- Closes the spare filling mouth of a 12 L pesticide tank on a drone. Opened by hand for rinsing.
- Datum: tank surface, Z along the neck. The neck is HDPE, 64 mm in bore, with an M76 × 3 thread from z = 9 to its top at z = 22. Below it is a flange 84 mm across, up to z = 3.
- A foam ring, 75 mm outside, 64 mm inside and 3 mm thick, seals on the neck's top and should be squeezed to 2 mm.
- Pressure inside up to 0.05 bar; sloshing in flight.
- Pesticide, sun, gritty gloves.
- 300 a year. A second closure with the same thread but an open top is needed in the same number.

Pressure hardly loads the cap: 0.005 N/mm² on a 75 mm circle is 22 N. Chemicals and cost decide instead. Polypropylene stands the pesticide, but sun makes the plain grade brittle, so it must be a black, UV-stabilised one. A moulded inner thread needs an unscrewing tool, which 300 caps can't repay, so the cap is turned from a slug. The open-topped closure can share the same turning programme.

It is 86 mm across and 24 mm high, with a 3 mm roof. The wall is 5 mm outside the thread's nominal diameter. Wet gloves would slip on a smooth outside, so a dozen grooves run along its side, 1.5 mm deep; they leave 3 mm of wall at the relief. A driven 12 mm end mill on the lathe cuts them from the open end up to the roof.

Above the thread is a relief, 77 mm across and 5 mm high. It gives the threading tool room to run out and makes space for the seal. The thread below is 16 mm long. With the seal at 2 mm, about 10 mm of it engages the neck, just over three turns. The seal touches first, and once it is squeezed by 1 mm the skirt lands on the flange and stops the cap. A cap only 20 mm high would end 4 mm above the flange, and a hard turn would crush the foam well below 2 mm.

CAD program (FreeCAD, mm):

```python
"""Tank cap. Z = 0 is the skirt's open end, which lands on the neck's flange, 3 mm above the tank surface, when the seal is squeezed to 2 mm."""

import FreeCAD as App
import Part
from FreeCAD import Vector

NECK_THREAD = 76
CAP_D, CAP_H, CAP_T = 86, 24, 3  # the height sets the seal's squeeze
GRIPS, GRIP_D, GRIP_DEEP = 12, 12, 1.5  # grooves for gloved hands: their number, cutter and depth


def turned(*points):
    """A sketch of half a round piece's section, from (radius, height) points."""
    corners = [Vector(radius, 0, height) for radius, height in points]
    return Part.Face(Part.makePolygon(corners + corners[:1]))


CAP_RELIEF = (NECK_THREAD + 1, 5)
opening = 0

r, roof = CAP_D / 2, CAP_H - CAP_T
cap = turned((NECK_THREAD / 2, 0), (r - 1, 0), (r, 1), (r, CAP_H - 1.5), (r - 1.5, CAP_H), (opening / 2, CAP_H), (opening / 2, roof),
             (CAP_RELIEF[0] / 2, roof), (CAP_RELIEF[0] / 2, roof - CAP_RELIEF[1]), (NECK_THREAD / 2, roof - CAP_RELIEF[1])
             ).revolve(Vector(0, 0, 0), Vector(0, 0, 1), 360)

# from the open end up to the roof
grip = Part.makeCylinder(GRIP_D / 2, 2 * roof, Vector((CAP_D + GRIP_D) / 2 - GRIP_DEEP, 0, -roof))
cap = cap.cut([grip.rotated(Vector(0, 0, 0), Vector(0, 0, 1), i * 360 / GRIPS) for i in range(GRIPS)])

result = cap
Part.show(result)
```
